- Front frame that holds a solar cell in its round housing and lets the light in.
- Datum: the joint with the housing's back half, z toward the light.
- Back half: rim 45 mm across. Four 3.6 mm bosses on a 35.6 mm circle, at 0, 90, 180 and 270°, end at the joint. Each has a bore for a 1.6 mm peg, 2.8 mm deep, with three ribs that leave 1.55 mm between them.
- Cell: board 29 mm square, front face to sit at z = 0.8. Its clear face, 26.7 mm square, rises 1.1 mm more and must stay uncovered. Foam behind pushes the board forward.
- The cell has no locating features of its own, and it must not shift.
- An eight-year-old closes and opens the housing by hand, under 100 N.
- Sun, 60 °C, scratches; 200,000 a year.

The frame has to press on the board's rim without shading the clear face. A 27 mm window does that: it overlaps the board by 1 mm on each side and clears the face by 0.15 mm. The front is 1.2 mm thick, so the clear face ends 0.1 mm below it and is a little sheltered from scratches. The window's sides flare 3° outward.

Behind the front is a pocket 0.8 mm deep. Four low fences, 0.1 mm off the board's edges, centre the cell.

Four solid pegs, 1.6 × 2.4 mm, go into the ribbed bores. I estimate about 18 N each, or 72 N together. Their diameter is held to −0.03 / +0.035 mm, because the grip depends on a few hundredths. Each has a rounded root and a 0.3 mm lead-in. At the upper limit the fit is 0.085 mm tight instead of 0.05, which in proportion makes about 31 N each and 122 N together. That is over 100 N if all four go in at once, so the child must press the frame down over one peg after another, at about 31 N.

A plain round frame can't be opened by hand: its rim is flush with the back half's, and only 0.5 mm of its edge is straight, so fingers find no hold. So a thumb tab stands 3 mm out from the rim at the 0° peg, 12 mm wide and 1.8 mm thick, with its underside at the joint. Its top lies 0.2 mm below the front, and its rounded edge ends in the frame's rounding. The child tips the frame up there, about the opposite rim. From that rim the pegs lie 40.3, 22.5, 22.5 and 4.7 mm away, 90 mm together, and the middle of the tab 46.5 mm. If all four let go at once, that takes 18 N × 90 / 46.5, about 35 N, or 59 N with the pegs at their upper limit; both are under 100 N.

It is moulded in ABS, which keeps a push fit tight in the warmth better than polypropylene. A two-plate mould does it, and the outer edge is rounded 1.5 mm.

CAD program (CadQuery, mm):

```python
"""Panel top. A window frame that presses the cell on its pads; four pressed pegs locate and hold it.

The origin is the middle of the front face, z toward the light; the joint with the back half is at z = -2.
"""

import math
import cadquery as cq

DRAFT = 1
WALL = 1.2
RIB = 1
LEAD, ROOT_R = 0.3, 0.25  # lead-in chamfer, and the radius at a peg's root
BOSS_D = 3.6
PEG_D = 1.6
PEG_L = 2.4
PANEL_D = 45
TOP_H = 2
TOP_T = WALL
WINDOW = 27
PANEL_PEG_CIRCLE, PANEL_PEG_ANGLES = 35.6, (0, 90, 180, 270)
CELL = 29
TAB_W, TAB_OUT, TAB_T = 12, 3, 1.8  # thumb tab: width, reach beyond the rim, thickness


def polar(radius, degrees):
    return radius * math.cos(math.radians(degrees)), radius * math.sin(math.radians(degrees))


def peg(diameter, length, origin):
    """A peg with a rounded root and a lead-in, pointing down from its origin."""
    r = diameter / 2
    return (
        cq.Workplane("XZ", origin=origin)
        .moveTo(0, ROOT_R)
        .lineTo(r + LEAD, ROOT_R)
        .lineTo(r + LEAD, 0)
        .lineTo(r + ROOT_R, 0)
        .tangentArcPoint((r, -ROOT_R), relative=False)
        .lineTo(r, LEAD - length)
        .lineTo(r - LEAD, -length)
        .lineTo(0, -length)
        .close()
        .revolve(360, (0, 0, 0), (0, 1, 0))
    )


top = (
    cq.Workplane("XY", origin=(0, 0, -TOP_H))
    .circle(PANEL_D / 2)
    .extrude(TOP_H, taper=DRAFT)
    .faces(">Z")
    .edges()
    .fillet(1.5)
)

# thumb tab at the 0° peg, to tip the frame open
tab_l = (PANEL_D - PANEL_PEG_CIRCLE) / 2 + TAB_OUT
tab = (
    cq.Workplane("XY", origin=(PANEL_D / 2 + TAB_OUT - tab_l / 2, 0, -TOP_H))
    .placeSketch(cq.Sketch().rect(tab_l, TAB_W).vertices().fillet(2))
    .extrude(TAB_T, taper=DRAFT)
    .faces(">Z")
    .edges()
    .fillet(0.5)
)
top = top.union(tab)

recess = (
    cq.Workplane("XY", origin=(0, 0, -TOP_H))
    .circle(PANEL_D / 2 - WALL - 0.2)
    .polarArray(PANEL_PEG_CIRCLE / 2, 0, 360, len(PANEL_PEG_ANGLES))
    .circle(BOSS_D / 2)
    .polarArray(CELL / 2 + 0.1 + RIB / 2, 0, 360, 4)  # fences that centre the cell
    .rect(RIB, WINDOW / 2)
    .extrude(TOP_H - TOP_T)
)
top = top.cut(recess)

window_front = WINDOW + 2 * TOP_T * math.tan(math.radians(3 * DRAFT))
window = (
    cq.Workplane("XY", origin=(0, 0, -TOP_T))
    .rect(WINDOW, WINDOW)
    .workplane(offset=TOP_T)
    .rect(window_front, window_front)
    .loft(combine=False)
)
top = top.cut(window)

for angle in PANEL_PEG_ANGLES:
    top = top.union(peg(PEG_D, PEG_L, (*polar(PANEL_PEG_CIRCLE / 2, angle), -TOP_H)))

result = top
```
